A bare metal gripping mechanism needs a soft right hand round it, to fill out a thin cosmetic glove with 1 mm walls. Distances run forward from the rear wall of a groove in the wrist, 43 mm across and 2.5 wide, which must hold the cuff. Two fingers, 6 mm thick and 6.5 apart, turn together through 47 degrees about a pivot 93 mm ahead and 19.5 off the wrist's axis; their tips reach 81 mm from it. The thumb, 8 mm thick, turns through 45 degrees about a pivot 94 mm ahead and 26 off the other way; its tip reaches 57 mm out. From 5 to 70 mm ahead, the frame with its drive and board reaches 19 mm from the wrist's axis on the fingers' side, 23 on the thumb's, 20 toward the little finger and 17 toward the forefinger. Ring and little finger have no mechanism, only a 2 mm wire that draws them along. Two 3.4 mm cables with plugs must leave on the palm side. The drive is weak, so the hand must open lightly. It is pulled on by hand and taken off for service. 100 a year.

It must stretch over the mechanism, bend at every grip and come off again, so it is a hollow shell of silicone. At 100 a year a mandrel and milled mould blocks are enough.

The wall is 2 mm. Between the two driven fingers that makes 4 mm, and with the glove's two walls 6 mm of the 6.5 mm gap. The shape is moulded with the fingers slightly open, so the rubber resists least when the tips are close together. The web between thumb and palm has five folds that unfold as the hand opens, so the drive stretches less rubber. Ring and little finger are hollow and take the wire.

The cuff ends in a thick bead of 41.5 mm bore, stretched by 1.5 mm into the groove. The cables leave by two slots 12 mm long and 3.2 wide. These hug the cables, stretch over the plugs and leave the bead uncut.

The part in FreeCAD (millimetres):

```python
"""Inner hand. Soft shell over the mechanism, with folds in the web so that it opens lightly.

x runs from the fingers to the cuff, along the wrist's axis; the rear wall of the wrist's groove lies at x = 0.5. +y is the back of the hand, +z the forefinger's side.
Only BODY_FRONT and CUFF_GROOVE_X, the groove's rear and front wall, are counted from another zero, in the wrist.
"""

import math
import FreeCAD as App
import Part
from FreeCAD import Vector

BODY_FRONT = -6
CUFF_GROOVE_D = 43
CUFF_GROOVE_X = -8.5
CABLE_D = 3.4
CABLE_PINCH = 0.2
INNER_CUFF = 26.5
INNER_WALL = 2
INNER_FORM = dict(
    rows=[(0, -INNER_CUFF, INNER_CUFF, -INNER_CUFF, INNER_CUFF), (-15, -INNER_CUFF, INNER_CUFF, -INNER_CUFF, INNER_CUFF), (-30, -26, 27, -29, 26, 1), (-46, -23, 29, -34, 24, 10),
          (-61, -16, 32, -40, 21, 31), (-77, -10, 37, -45, 23, 49)],
    digits=[(-38, (-99, 18, 10), (-113, 12, 7.5), (-123, 8, 7.5), (-131, 3, 7), (-136, -1, 6)),
            (-23, (-105, 20, 11), (-119, 17, 9), (-133, 12, 8.5), (-143, 1, 8), (-151, -10, 7)),
            (-7.5, (-108, 20, 13.5), (-123, 16, 11.5), (-138, 13, 10.5), (-150, -1, 8.5), (-160.5, -21, 7.5)),
            (7.5, (-107, 18, 14), (-123, 15, 11), (-138, 14, 10), (-150, -1, 8), (-160.5, -20.5, 8)),
            (0, (-91.5, -31, 16.5), (-104, -45, 10.5), (-116, -46, 8.5), (-127, -49, 9.5), (-140, -54, 7.5))],
    heel=(-92, -4, -41), web=6, folds=5, half=7, wall=INNER_WALL)
KNUCKLE_HALF, FOLD_HEIGHT = 11, 1.5  # half a knuckle's width, and the height of the web's folds, on the cage
BEAD_D, BEAD_W, CUFF_LINE_X, CUFF_LINE_R = 55, 3, -9, 1  # the inner hand's cuff
BEAD_BORE = CUFF_GROOVE_D - 1.5  # inside, its bead is stretched into the wrist's groove
CABLE_PORTS, PORT_L = [(-46, -10, 20), (-22, -12, 40)], 12  # x, z and slant of two slots in its palm side


def broken(*corners):
    """A lathe's contour (diameter, z) from corners (diameter, z, chamfer), each with its chamfer cut."""
    points = []
    for i, (d, z, *edge) in enumerate(corners):
        here = Vector(d / 2, z, 0)
        near = [Vector(c[0] / 2, c[1], 0) for c in (corners[i - 1], corners[(i + 1) % len(corners)])]
        points += [here + (p - here).normalize() * edge[0] for p in near] if edge else [here]
    return [(2 * p.x, p.y) for p in points]


def half_section(contour):
    points = [Vector(d / 2, 0, z) for d, z in contour]
    return Part.Face(Part.makePolygon(points + points[:1]))


def turned(contour):
    return half_section(contour).revolve(Vector(0, 0, 0), Vector(0, 0, 1), 360)


def mean(points):
    return sum(points, Vector()) / len(points)


def hand_cage(rows, digits, heel, web, folds, half):
    """The control cage of a hand: points by name, quads, and the points between the fingers. Rings of the sleeve end in the palm's front, from which the five digits grow; half is half a finger's width."""
    wide = 2 * folds + 4
    rim = [(j, 0) for j in range(wide)] + [(wide, k) for k in range(4)] + [(j, 4) for j in range(wide, 0, -1)] + [(0, k) for k in range(4, 0, -1)]
    points, quads = {}, []

    def bridge(back, front):
        quads.extend((back[i], front[i], front[i + 1 - len(back)], back[i + 1 - len(back)]) for i in range(len(back)))

    def station(z, bones, i, widest):
        x, y, r = bones[i]
        side = (Vector(*bones[min(i + 1, len(bones) - 1)][:2]) - Vector(*bones[max(i - 1, 0)][:2])).normalize().cross(Vector(0, 0, 1))
        return [Vector(x, y, z) + (side * a * r + Vector(0, 0, b * min(r, widest))) * 1.08 for a, b in ((-1, -1), (1, -1), (1, 1), (-1, 1))]

    # Sleeve; the first ring lies beyond the cuff and only steers the edge
    for i, row in enumerate([(2 * rows[0][0] - rows[1][0], *rows[0][1:]), *rows]):
        x, y0, y1, z0, z1, ball, sag, twist, slant = (*row, 0, 0, 0, 0)[:9]
        for j, k in rim:
            turn = math.radians(-135 + 90 * j / wide if k == 0 else 135 - 90 * j / wide if k == 4 else -45 + 22.5 * k if j else -135 - 22.5 * k)
            s, t = math.cos(turn) * 1.025, math.sin(turn) * 1.015
            palm = y0 - ball * (1 + t) / 2
            high = (z1 - z0) * (1 + t) / 2 * (1 - sag * s)
            point = Vector(x - slant * (s + 0.8 * t), palm + (y1 - palm) * (1 + s) / 2, z0 + high)
            points[i, j, k] = App.Rotation(Vector(1, 0, 0), twist).multVec(point)
        bridge([(i, *p) for p in rim], [(i + 1, *p) for p in rim])
    # Digits; neighbouring fingers share the points between their knuckles
    front, cells, shared = len(rows) + 1, [*((wide - 1, k) for k in range(4)), (0, 3)], {}
    for n, ((j, k), (z, *bones)) in enumerate(zip(cells, digits)):
        ring = [(front, j, k), (front, j + 1, k), (front, j + 1, k + 1), (front, j, k + 1)]
        last, r = Vector(*bones[-1][:2]), bones[-1][2]
        tip = last + (last - Vector(*bones[-2][:2])).normalize() * 0.85 * r
        bones.append((tip.x, tip.y, 0.6 * r))
        for name, p in zip(ring, station(z, bones, 0, KNUCKLE_HALF if j else math.inf)):
            shared.setdefault(name, []).append(p)
        for i in range(1, len(bones)):
            after = [("digit", n, i, c) for c in range(4)]
            points.update(zip(after, station(z, bones, i, half if j else math.inf)))
            bridge(ring, after)
            ring = after
        quads.append(tuple(ring[::-1]))
    points.update({name: mean(some) for name, some in shared.items()})
    # Palm and web, from the heel and the thumb to the roots of the fingers
    for k in range(5):
        root = points[front, wide - 1, k]
        edge = points.setdefault((front, 0, k), Vector(*heel) + (points[front, 0, 3] - Vector(*heel)) * (k / 3) ** 1.3)
        start = points.setdefault((front, 1, k), edge + (root - edge) / (wide - 1) - Vector(k, 0, 0))
        for j in range(2, wide - 1):
            f = (j - 1) / (wide - 2)
            points[front, j, k] = start + (root - start) * f + Vector(web * math.sqrt(4 * f * (1 - f)) * k / 3, 0, 0)
    quads.extend(((front, j, k), (front, j, k + 1), (front, j + 1, k + 1), (front, j + 1, k)) for j in range(wide) for k in range(4) if (j, k) not in cells)
    for j in range(2, 2 * folds + 1):
        for name, way in (((front - 1, j, 4), (0, 0, 0.9)), ((front, j, 4), (-0.5, 0, 0.7)), ((front, j, 3), (-0.4, 0, 0))):
            points[name] = points[name] + Vector(*way) * FOLD_HEIGHT * (-1) ** (j + 1)
    return points, quads, [name for name, some in shared.items() if len(some) > 1]


def patches(points, quads):
    """For each quad of a cage, the 4 x 4 poles of its piece of the smooth surface (Catmull-Clark, as bicubic patches)."""
    valence, inner, near = {}, {}, {}
    for quad in quads:
        for a in quad:
            valence[a] = valence.get(a, 0) + 1
    for quad in quads:
        for i, a in enumerate(quad):
            b, c, d = quad[i - 3], quad[i - 2], quad[i - 1]
            inner[quad, a] = (points[a] * valence[a] + (points[b] + points[d]) * 2 + points[c]) / (valence[a] + 5)
            for key in (a, (a, b), (a, d)):
                near.setdefault(key, []).append(inner[quad, a])
    on = {key: mean(some) for key, some in near.items()}
    nets = {(a, b, c, d): [[on[a], on[a, b], on[b, a], on[b]], [on[a, d], inner[q, a], inner[q, b], on[b, c]], [on[d, a], inner[q, d], inner[q, c], on[c, b]], [on[d], on[d, c], on[c, d], on[c]]] for q in quads for a, b, c, d in [q]}
    return nets, on


def bezier_face(poles):
    surface = Part.BezierSurface()
    surface.increase(len(poles) - 1, len(poles[0]) - 1)
    for u, row in enumerate(poles, 1):
        for v, pole in enumerate(row, 1):
            surface.setPole(u, v, pole)
    return surface.toShape()


def hand_skin(wall, **form):
    """Outer faces, inner faces and the faces of the cuff's edge."""
    points, quads, clefts = hand_cage(**form)
    normal = {name: Vector() for name in points}
    for quad in quads:
        a, b, c, d = (points[name] for name in quad)
        for name in quad:
            normal[name] = normal[name] + (c - a).cross(d - b).normalize()
    normal = {name: n.normalize() for name, n in normal.items()}
    _, reach = patches(normal, quads)
    lining = {name: p - normal[name] * wall / reach[name].dot(normal[name]) for name, p in points.items()}
    lining.update({name: Vector(points[name].x, p.y, p.z) for name, p in lining.items() if name[0] in (0, 1, 2)})
    lining.update({name: lining[name] + Vector(3 * wall, 0, 0) for name in clefts})
    outer, inner = patches(points, quads)[0], patches(lining, quads)[0]
    kept = [q for q in quads if q[0][0] != 0]
    edge = [bezier_face([[row[0] for row in nets[q]] for nets in (outer, inner)]) for q in kept if q[0][0] == 1]
    return [bezier_face(outer[q]) for q in kept], [bezier_face(inner[q]) for q in kept], edge


BEAD = broken((BEAD_BORE, 0.5, 0.5), (BEAD_D, 0.5, 0.8), (BEAD_D, -BEAD_W + 0.5, 0.8), (2 * INNER_CUFF - INNER_WALL, -BEAD_W + 0.5), (BEAD_BORE, CUFF_GROOVE_X - BODY_FRONT + 1))
ALONG_X = Vector(0, 0, 0), Vector(0, 1, 0), 90


def cuff_bead():
    return turned(BEAD).rotated(*ALONG_X)


def cuff_line():
    return Part.makeTorus(INNER_CUFF + CUFF_LINE_R / 2, CUFF_LINE_R).rotated(*ALONG_X).translated(Vector(CUFF_LINE_X, 0, 0))


def cable_ports():
    # The cables leave by these slots, which hug them and stretch over their plugs, and pass outside the closed bead, back over the wrist
    ports = []
    r = (CABLE_D - CABLE_PINCH) / 2
    for x, z, slant in CABLE_PORTS:
        turn = math.radians(slant)
        along = Vector(math.cos(turn), 0, math.sin(turn))
        up = Vector(-math.sin(turn), 0, math.cos(turn)) * r
        middle = Vector(x, -INNER_CUFF / 2, z)
        a, b = middle - along * (PORT_L / 2 - r), middle + along * (PORT_L / 2 - r)
        slot = Part.Wire([
            Part.LineSegment(a - up, b - up).toShape(),
            Part.Arc(b - up, b + along * r, b + up).toShape(),
            Part.LineSegment(b + up, a + up).toShape(),
            Part.Arc(a + up, a - along * r, a - up).toShape(),
        ])
        ports.append(Part.Face(slot).extrude(Vector(0, -INNER_CUFF, 0)))
    return ports


outer, inner, edge = hand_skin(**INNER_FORM)
bead, line, ports = cuff_bead(), cuff_line(), cable_ports()
skin = Part.makeCompound(outer + inner + edge)
skin.sewShape()
hand = Part.makeSolid(skin.Shells[0])
hand = hand.fuse(bead)
hand = hand.cut([line, *ports])

result = hand
Part.show(result)
```
